Needed at 20,000 a year, this ring closes one end of a ball nut, keeping chips and coolant mist out and grease in while a greased shaft slides through it at about 2.5 m/s. Measured from the seat's floor, its seat in the nut is 23.5 mm across and 3 mm deep, with a groove 24.5 mm across in the lowest 1.2 mm and a full-depth notch rounded 1.6 mm about (7.65, 8.59) and (6.7, 9.4), and, overlapping it, a 3 mm prying hole about (5.5, 10), just as deep; 1 mm beyond the nut's face is free. The shaft is 15 mm over its lands, with a seam 0.2 mm deep along each, and has two right-hand ball grooves of 16 mm lead, 3.9 mm wide and 12.5 mm across at the root, one of which crosses the x axis 2.85 mm above the floor; worn rings must come out with the nut still on the shaft.

Sealing a grooved shaft takes a lip with the same profile, held in phase with the grooves. The hole therefore copies lands, grooves and seams, 0.02 mm tight a side, and a lug fills the seat's notch so that the ring cannot turn.

TPU is elastic enough to snap in and resists wear from the shaft. The rim is 24.4 mm across and catches 0.45 mm behind the 23.5 mm seat edge; pushing it through squeezes it by 0.9 / 24.4 = 3.7%. Its lower edge is tapered to start it. Above the rim the ring is 0.03 mm tight a side. The lug leaves up to 0.5 mm of the prying hole open, where a thin pick lifts a worn ring out; it then winds off along the thread.

The lip is a thin cone, 0.7 mm at its root and about 0.6 mm at the groove's bottom. It leans outward, so it bends aside and lets spent grease escape. It ends level with the nut's face.

The ring is injection moulded between two plates, parted at the rim's shoulder and under the lip, which strips off.

The part in FreeCAD (millimetres):

```python
"""Wiper. z is measured from the middle of the nut: the seat's floor lies at z = 27, the nut's face at z = 30.

The seat's notch is the top of a pocket in the nut. A deflector in that pocket picks the balls up from the groove
and leads them round a bend into a return hole.
"""

import FreeCAD as App
import Part
from FreeCAD import Vector
from math import acos, asin, atan, atan2, cos, degrees, hypot, pi, radians, sin, sqrt

LEAD, STARTS = 16, 2
BALL_D = 2.778
PITCH_R = 7.65  # of the ball centres
ARCH_R, CONTACT = 0.53 * BALL_D, 45  # the balls bear at CONTACT degrees once the play is taken up
FLANK = 75  # degrees from the root: the arcs hold the whole contact patch at the static rating
AXIAL_PLAY = 0.04  # set on each screw by the choice of graded balls
PITCH = LEAD // STARTS
LEAD_ANGLE = atan(LEAD / (2 * pi * PITCH_R))
ARCH_BACK = (ARCH_R - BALL_D / 2) * cos(radians(CONTACT))  # an arc's centre from the ball's: radially, and to the side
ARCH_ASIDE = (ARCH_R - BALL_D / 2) * sin(radians(CONTACT)) - AXIAL_PLAY * cos(LEAD_ANGLE) / 4
ARCH_ANGLES = [degrees(asin(ARCH_ASIDE / ARCH_R)), *range(15, FLANK + 1, 10)]
SHAFT_D = 15
GROOVE_W, SHOULDER_R = 3.9, 0.9  # over its rounded shoulders
SEAM_R, SEAM_DEPTH = 0.5, 0.2  # the seam along the middle of each land
NUT_L = 60
SEAT_D, SEAT_DEPTH = 23.5, 3  # takes a wiper
SLOT_W = 1.2
FACE_Z = NUT_L / 2
SEAT_Z = FACE_Z - SEAT_DEPTH
RETURN_R = 11.5
WRAPS = 3
POCKET_R, HEEL_X, HEEL_Y = 1.6, 6.7, 9.4  # corner radius, and the corner that makes room for the bend's outer wall
TAIL_X = -3.8
TAIL_Y = 9.2
LEAD_IN = 0.15  # the pocket's flat wall closes in on the raceway's root, so that the balls meet no step
RETURN_Y = sqrt(RETURN_R**2 - PITCH_R**2)
SWING = degrees(acos(PITCH_R / RETURN_R))  # from the pick-up to the return hole
PICKUP_Z = (WRAPS / 2 - SWING / 360) * LEAD
POCKET_CORNERS = [(PITCH_R - LEAD_IN, 0), (PITCH_R, RETURN_Y), (HEEL_X, HEEL_Y), (TAIL_X, TAIL_Y)]
RECESS_D, RECESS_DEPTH = 19.4, 1
LIP_D, LIP_ROOT, LIP_TIP = 12, 0.7, 0.6  # a thin cone that leans outward: it bends aside, and lets spent grease out
RIM_D, RIM_LEAD_IN = 24.4, 0.7
SQUEEZE, LIP_SQUEEZE = 0.03, 0.02  # a side: in the seat and notch, and on the shaft; it is drawn as moulded

ORIGIN, AXIS = Vector(0, 0, 0), Vector(0, 0, 1)


def groove_at(z):
    """Carries a section in the XZ plane to where the loaded groove passes height z, in a pocket's coordinates."""
    return App.Placement(Vector(0, 0, z), App.Rotation(AXIS, 360 * (z - PICKUP_Z) / LEAD))


def arch(side, angle):
    """A flank's point, angle degrees from the root, as (r, z) in a plane through the axis. side: -1 shaft, 1 nut."""
    out, across = PITCH_R + side * (ARCH_R * cos(radians(angle)) - ARCH_BACK), ARCH_R * sin(radians(angle)) - ARCH_ASIDE
    ahead = across * sin(LEAD_ANGLE)
    return hypot(out, ahead), across * cos(LEAD_ANGLE) + LEAD * atan2(ahead, out) / (2 * pi)


def shaft_groove():
    """The arch with rounded shoulders."""
    points = [Vector(x, 0, z) for x, z in (arch(-1, angle) for angle in ARCH_ANGLES)]
    flank = Part.BSplineCurve()
    flank.interpolate(points)
    start, end = points[-1], Vector(SHAFT_D / 2 + 0.02, 0, GROOVE_W / 2)
    chord = end - start
    sagitta = SHOULDER_R - sqrt(SHOULDER_R**2 - chord.Length**2 / 4)
    middle = (start + end) * 0.5 + Vector(chord.z, 0, -chord.x) * (sagitta / chord.Length)
    corner = Vector(SHAFT_D / 2 + 0.5, 0, GROOVE_W / 2)
    half = [
        flank.toShape(),
        Part.Arc(start, middle, end).toShape(),
        Part.LineSegment(end, corner).toShape(),
        Part.LineSegment(corner, Vector(SHAFT_D / 2 + 0.5, 0, 0)).toShape(),
    ]
    other_half = [edge.mirror(ORIGIN, AXIS) for edge in half]
    return Part.Wire(Part.sortEdges(half + other_half)[0])


def seam():
    centre = Vector(SHAFT_D / 2 - SEAM_DEPTH + SEAM_R, 0, PITCH / 2)
    return Part.Wire(Part.makeCircle(SEAM_R, centre, Vector(0, 1, 0)))


def coil(section, turns=1):
    """A section in the XZ plane, swept along the lead."""
    helix = Part.Wire(Part.makeHelix(LEAD, turns * LEAD, PITCH_R))
    return helix.makePipeShell([section], True, True)


def pocket(play=0):
    """Outline of a deflector's pocket: along the balls' way, round the heel, and on to the tail."""
    corners = [Vector(x, y, 0) for x, y in POCKET_CORNERS]
    return Part.Face(Part.makePolygon(corners + corners[:1])).makeOffset2D(POCKET_R - play)


def rib(section):
    """A section that runs along the shaft's thread beyond the pick-up."""
    return coil(section, 0.9).transformed(groove_at(PICKUP_Z - 2).toMatrix())


r, recess, lip_z = SEAT_D / 2 + SQUEEZE, RECESS_D / 2, FACE_Z - RECESS_DEPTH
lobes = [rib(section.translated(Vector(-LIP_SQUEEZE, 0, 0))) for section in (shaft_groove(), seam())]

# the cylinder's seam line lies within a groove, clear of the lip's edge
shaft_room = Part.makeCylinder(SHAFT_D / 2 - LIP_SQUEEZE, SEAT_DEPTH + 2, Vector(0, 0, SEAT_Z - 1))
shaft_room = shaft_room.rotated(ORIGIN, AXIS, -20)
shaft_room = shaft_room.cut([lobe.rotated(ORIGIN, AXIS, 360 * i / STARTS) for i in range(STARTS) for lobe in lobes])

profile = [Vector(x, 0, z) for x, z in (
    (LIP_D / 2, FACE_Z - LIP_TIP), (recess, lip_z - LIP_ROOT), (recess, SEAT_Z), (SEAT_D / 2 - SQUEEZE, SEAT_Z),
    (RIM_D / 2, SEAT_Z + RIM_LEAD_IN), (RIM_D / 2, SEAT_Z + SLOT_W), (r, SEAT_Z + SLOT_W), (r, FACE_Z),
    (recess, FACE_Z), (recess, lip_z), (LIP_D / 2, FACE_Z))]
ring = Part.Face(Part.makePolygon(profile + profile[:1])).revolve(ORIGIN, AXIS, 360)
ring = ring.rotated(ORIGIN, AXIS, 50)  # its seam lines lie under the lug

lug = pocket(-SQUEEZE).translated(Vector(0, 0, SEAT_Z)).extrude(Vector(0, 0, SEAT_DEPTH))
lug = lug.cut(Part.makeCylinder((r + recess) / 2, SEAT_DEPTH + 2, Vector(0, 0, SEAT_Z - 1)))

wiper = ring.fuse(lug).removeSplitter().cut(shaft_room)

result = wiper
Part.show(result)
```
